This shaft carries the toothed pulley of a robot's belt lift and is turned by a worm gearbox on the other side of a rail; it runs at about 25 rpm, outdoors, and 100 are made a year. Along the shaft from the rail's middle, a 20 × 42 × 12 mm ball bearing with an inner ring 27 mm across sits from 50 to 62 mm, and the pulley, with a 20 mm bore and a 6 mm keyway, from 76 to 114 mm, with a loose spacer sleeve, 26 mm across, filling the 14 mm between them; on the other side the gearbox's hollow shaft, 25 mm in bore with an 8 mm keyway, reaches from 89 to 181 mm. The belt pulls the pulley sideways with 2 kN, the peak torque is 77 N m, pulley and gearbox must both be drawn up endways, and the holes in the rail let 42 mm pass.

The pulley overhangs its bearing, and the bearing's bore limits the shaft to 20 mm there. 2 kN × 39 mm makes 78 N m, or 99 MPa of bending, and 77 N m adds 49 MPa of shear. Together that is about 130 MPa, alternating as the shaft turns, so I choose 42CrMo4.

The shaft is turned, 294 mm long. Between bearing and gearbox it is a plain 28 mm collar, and its end is the shoulder for the hollow shaft. Toward the bearing the collar steps down to 25 mm, so that it touches the inner ring only.

The bearing seat is ground to 20.012 mm for a light press fit. The pulley's seat is 20 mm and the gearbox's 24.98 mm, so both slide on. Their keyseats take keys of 28 and 50 mm.

Each end stops 0.5 mm short of the part it carries and has an M6 thread. A screw with a washer can so draw pulley and gearbox tight.

The part in FreeCAD (millimetres):

```python
"""Drive shaft. The pulley sits toward +z, the worm wheel toward -z."""

import FreeCAD as App
import Part
from FreeCAD import Vector

BALL_FIT = 0.012
SHAFT_D = 20
KEY_W = 6
KEYS = {5: (5, 3), 6: (6, 3.5), 8: (7, 4)}  # DIN 6885, width: height, depth in the shaft
BELT_W = 30
BELT_Y = -95
PULLEY_BEARING_Y = 50
PULLEY_HUB_Y = 76
WORM_Y = 135
WORM_BORE = 25
WORM_HUB = 92
WORM_KEY_W = 8
WORM_COLLAR = 28
PITCH = {3: 0.5, 4: 0.7, 5: 0.8, 6: 1, 8: 1.25, 10: 1.5, 12: 1.75, 16: 2}
UP = Vector(0, 0, 1)
DOWN = Vector(0, 0, -1)


def section(points):
    """Half a round piece's section, corners (radius, z), to revolve about z."""
    corners = [Vector(x, 0, z) for x, z in points]
    return Part.Face(Part.makePolygon(corners + corners[:1]))


def blind_threads(shape, thread, points, face, depth):
    """Tapped holes with their core drilled three pitches deeper."""
    core, bottom = (thread - PITCH[thread]) / 2, depth + 3 * PITCH[thread]
    tool = section([(0, 0), (thread / 2, 0), (thread / 2, -depth), (core, -depth), (core, -bottom), (0, -bottom - 0.6 * core)])
    tool = tool.revolve(Vector(0, 0, 0), UP, 360)
    for p in points:
        place = App.Placement(Vector(*p), App.Rotation(UP, face))
        shape = shape.cut(tool.transformed(place.toMatrix()))
    return shape


def key_shape(shaft, middle, length, width=KEY_W):
    """The plan of a parallel key on the floor of its seat, toward +x."""
    x, r = shaft / 2 - KEYS[width][1], width / 2
    low, high = middle - length / 2 + r, middle + length / 2 - r
    a, b = Vector(x, -r, low), Vector(x, -r, high)
    c, d = Vector(x, r, high), Vector(x, r, low)
    return Part.Face(Part.Wire([
        Part.LineSegment(a, b).toShape(),
        Part.Arc(b, Vector(x, 0, high + r), c).toShape(),
        Part.LineSegment(c, d).toShape(),
        Part.Arc(d, Vector(x, 0, low - r), a).toShape(),
    ]))


PULLEY_W = BELT_W + 8
PULLEY_END, PULLEY_KEY, WORM_KEY = PULLEY_HUB_Y + PULLEY_W - 0.5, (-BELT_Y, 28), (-WORM_Y, 50)
BALL_SEAT = SHAFT_D + BALL_FIT


def pulley_end():
    """A shaft's corners from its collar outward: the bearing's seat, then the pulley's."""
    r, seat, z = SHAFT_D / 2, BALL_SEAT / 2, PULLEY_BEARING_Y
    return [(12.5, z), (seat, z), (seat, z + 12), (r, z + 13), (r, PULLEY_END - 0.8), (r - 0.8, PULLEY_END), (0, PULLEY_END)]


r, collar, shoulder, end = WORM_BORE / 2 - 0.01, WORM_COLLAR / 2, WORM_HUB / 2 - WORM_Y, 0.5 - WORM_Y - WORM_HUB / 2
shaft = section([(0, end), (r - 0.8, end), (r, end + 0.8), (r, shoulder), (collar, shoulder), (collar, PULLEY_BEARING_Y - 5), (12.5, PULLEY_BEARING_Y - 2), *pulley_end()])
shaft = shaft.revolve(Vector(0, 0, 0), UP, 360)
shaft = shaft.cut(key_shape(SHAFT_D, *PULLEY_KEY).extrude(Vector(5, 0, 0)))
shaft = shaft.cut(key_shape(WORM_BORE, *WORM_KEY, WORM_KEY_W).extrude(Vector(5, 0, 0)))
shaft = blind_threads(shaft, 6, [(0, 0, PULLEY_END)], UP, 14)
shaft = blind_threads(shaft, 6, [(0, 0, end)], DOWN, 14)

result = shaft
Part.show(result)
```
